Design the piece that stops a robot's battery from sliding back out of its tray. The pack weighs 7.4 kg, is 190 mm wide, and is pushed rearward by a foam pad at its front. Measure from the foot of its rear face, on the tray's floor. The floor runs on 22 mm behind the pack over a width of 156 mm, with M4 threads 14 mm back and 68 mm either side of the middle. The pack's lower edges are rounded to 5 mm, and its handle and plugs start 39 mm up. The piece must hold the full 73 N if the robot is laid on its back, and come off from behind for a battery change. Sixty a year, for dry indoor use.

The pack needs a low fence that two screws release. An angle of 2 mm S235 does that with one laser-cut blank and one bend, then powder coat.

Both legs are 22 mm. The upright one reaches well past the pack's 5 mm edge radius, so it bears on 17 mm of flat face, and it ends 17 mm below the handle and plugs. At 156 mm it is as wide as the floor behind the pack, which spreads the push.

With all 73 N at the top of the upright, the bend sees 73 × 20 = 1,460 N·mm on a section modulus of 104 mm³, or 14 MPa. The 4.5 mm holes lie 14 mm back, clear of the bend, so bending doesn't pull them out of round.

The part in CadQuery (millimetres):

```python
"""Battery strap. An angle that holds the battery forward against its pad; origin under the battery's back."""

import cadquery as cq

CLEAR = {2: 2.4, 2.5: 2.9, 3: 3.4, 4: 4.5, 5: 5.5, 6: 6.6, 8: 9}  # ISO 273 medium
THIN = 2
BATTERY = (190, 260, 78)
BATTERY_Y = 34
BATTERY_BACK = BATTERY_Y + BATTERY[1] / 2
STRAP_W, STRAP_LEG, STRAP_SCREW = 156, 22, (68, 178)
SIDES = (1, -1)


def pairs(x, y):
    """A point and its mirror image across the robot's middle."""
    return [(s * x, y) for s in SIDES]


# The inside radius of the bend equals the thickness.
piece = (
    cq.Workplane("YZ")
    .polyline([(0, 0), (STRAP_LEG, 0), (STRAP_LEG, THIN), (THIN, THIN), (THIN, STRAP_LEG), (0, STRAP_LEG)])
    .close()
    .extrude(STRAP_W / 2, both=True)
    .edges(cq.selectors.NearestToPointSelector((0, THIN, THIN)))
    .fillet(THIN)
    .edges(cq.selectors.NearestToPointSelector((0, 0, 0)))
    .fillet(2 * THIN)
)

holes = (
    cq.Workplane("XY")
    .pushPoints(pairs(STRAP_SCREW[0], STRAP_SCREW[1] - BATTERY_BACK))
    .circle(CLEAR[4] / 2)
    .extrude(THIN)
)

result = piece.cut(holes)
```
